- Passes a filter's water stream from the pump's spout to a tilting deflector tray, and carries that tray.
- Datum: the tray's pivot axis, which crosses the spout's axis at right angles.
- The spout is 15.6 mm outside and ends 8.5 mm behind the pivot, with a bore of 11.3 mm there. A rubber ring, 3.5 mm back from its end, stands out to 16.4 mm across. The nozzle must turn on it by hand, stay put, and pull off for cleaning.
- The tray's side walls are 38.3 mm apart, with 2.8 mm pivot holes. Its floor has rows of notches, 9° apart, that take an edge 9.8 mm below the pivot.
- Load: 20 N on the tray, 35 mm from the pivot.
- Under water. 150,000 a year.

The tray needs two pivots and an edge to click on, and one flat plate across the stream gives both. It is 38 mm wide and 2.8 mm thick. Its lower edge is a pawl with a blunt 0.3 mm tip, 9.8 mm below the pivot.

A pin 2.6 mm thick stands 1.6 mm out at each side. With 20 N at the middle of the tray's tip, the pawl takes 20 × 35 / 9.8 = 71 N, so each pin carries about 37 N. At 0.9 mm from the plate that bends it to about 19 MPa, half of what ABS bears.

The socket laps the spout by 9.5 mm. Its 15.8 mm bore squeezes the ring by just under 0.3 mm, which holds the aim. The water's bore widens from 13.2 to 14.1 mm, to slow the jet.

It is injection moulded in ABS, parted through the plate and pins, so it needs no slides.

The part in FreeCAD (millimetres):

```python
"""Nozzle. Along Z from the pivot, with the flow, and X is up; its socket goes over the spout."""

import math
import FreeCAD as App
import Part
from FreeCAD import Vector

DRAFT = 0.55
SPOUT_R = 7.8
SPOUT_L = 49
NOZZLE_R, NOZZLE_LAP, DIFFUSER_R = 9.3, 9.5, 6.6
PIVOT_X, PIVOT_R, PLATE_W, PLATE_TOP, PLATE_T = -57.5, 1.4, 38, 10.8, 2.8
PIVOT_L = 1.6
PAWL_R = 9.8


def lean(height, angle=DRAFT):
    """What a drafted wall leans over that height."""
    return height * math.tan(math.radians(angle))


def nozzle_bore():
    shoulder = PIVOT_X + SPOUT_L
    return Part.makeCone(DIFFUSER_R, DIFFUSER_R + 0.5, PLATE_T - shoulder, Vector(0, 0, shoulder))


def plate_section():
    """The nozzle's plate about the pivot; its pointed lower edge is the tray's pawl."""
    half = [(0.15, -PAWL_R), (0.85, 0.45 - PAWL_R), (PLATE_T / 2, 1.85 - PAWL_R), (PLATE_T / 2, PLATE_TOP)]
    points = [Vector(x, -PLATE_W / 2, z) for z, x in half + [(-z, x) for z, x in half[::-1]]]
    return Part.Face(Part.makePolygon(points + points[:1]))


shoulder, socket = PIVOT_X + SPOUT_L, SPOUT_R + 0.1
mouth = shoulder - NOZZLE_LAP

plate = plate_section().extrude(Vector(0, PLATE_W, 0))
top_corners = [
    e for e in plate.Edges if e.BoundBox.XMin > PLATE_TOP - 0.01 and e.BoundBox.YLength < 0.01
]
plate = plate.makeFillet(1, top_corners)

pivot_end = PLATE_W / 2 + PIVOT_L
pivot = Part.makeCylinder(PIVOT_R - 0.1, 2 * pivot_end, Vector(0, -pivot_end, 0), Vector(0, 1, 0))
pivot = pivot.makeChamfer(0.3, [e for e in pivot.Edges if isinstance(e.Curve, Part.Circle)])

body = Part.makeCone(NOZZLE_R, NOZZLE_R + lean(-mouth), -mouth, Vector(0, 0, mouth))
socket_mouth = Part.makeCone(socket + 0.5, socket + lean(NOZZLE_LAP), 1.2, Vector(0, 0, mouth))
socket_wall = Part.makeCone(
    socket + lean(NOZZLE_LAP), socket, NOZZLE_LAP - 1.2, Vector(0, 0, mouth + 1.2)
)
body = body.cut(socket_mouth).cut(socket_wall)

result = plate.fuse(pivot).fuse(body).cut(nozzle_bore()).removeSplitter()
Part.show(result)
```
